Sprung holder clips press sideways on this end contact of a 30 A fuse link, so once fitted it must measure 14.3 ±0.1 mm across, over a length of at most 13.8 mm. It closes the link's end over a silver-plated copper cup, which is backed by ceramic and measures 13.50 mm outside, with a 1.2 mm outside corner; from the cup's end ring, about 11 mm in diameter, where this part must stop, the cup's skirt reaches back 6.5 mm to a bare 12.7 mm ceramic tube. The rings at the two ends are 50.0 mm apart and the finished link is nominally 51 mm long, never over 52; each contact must stand a 250 N pull when 80 K warm, and 400,000 are made a year.

Grip and contact both come from hoop tension, so this is a closed cup drawn from copper, hard from drawing and silver plated. 70/30 brass could season-crack under that tension.

- **Bore, 13.42 mm:** 0.08 mm under the cup, a stretch of 0.6%, so the copper yields and the grip hardly varies with tolerance. At 300 MPa the 0.4 mm wall presses with 4.0 kN. With a friction of 0.15, and 70% of the grip left when warm, it holds about 0.4 kN.
- **Outside, 14.22 mm:** this becomes 14.30 mm once pressed on, and an estimated 14.36 mm at the mouth's shoulder over the plate.
- **End, 0.4 mm thick:** two of them on the rings make the link 50.8 mm long.
- **Corner, 1.6 mm:** the inside is then 1.2 mm and nests on the cup's corner.
- **Length, 10 mm:** the last 2.7 mm is 0.05 mm wider, which cuts the interference to 0.03 mm as the press starts. It lies beyond the cup's skirt when home.

The part in build123d (millimetres):

```python
"""Outer cap. Closed ferrule; its end face is on z = 0."""

from build123d import *

CAP_D = 14.3  # once it is pressed on
CAP_L = 10
CAP_T = 0.4
CAP_R = 1.6
MOUTH_L = 2.7  # the mouth is sized a trace wider, to start over the inner cap
MOUTH_STEP = 0.025  # a side; carried out with the barrel, its shoulder comes to 14.36 over the plate
MOUTH_RAMP = 0.1
CAP_GRIP = 0.08  # on the diameter, over the inner cap: the plated cup, 13.50 outside as fitted
OUTER_D = CAP_D - CAP_GRIP


def outer_form(length, inset=0):
    """The outer cap's outside as a solid or, inset by one wall, its inside."""
    radius = OUTER_D / 2 - inset
    mouth_z = CAP_L - MOUTH_L
    with BuildPart() as form:
        with BuildSketch(Plane.XZ) as half:
            Polygon((0, inset), (radius, inset), (radius, mouth_z - MOUTH_RAMP),
                    (radius + MOUTH_STEP, mouth_z), (radius + MOUTH_STEP, length), (0, length), align=None)
            fillet(half.vertices().group_by(Axis.Y)[0].sort_by(Axis.X)[-1], CAP_R - inset)
        revolve(axis=Axis.Z)
    return form.part


with BuildPart() as cap:
    add(outer_form(CAP_L))
    add(outer_form(CAP_L, CAP_T), mode=Mode.SUBTRACT)

result = cap.part
```
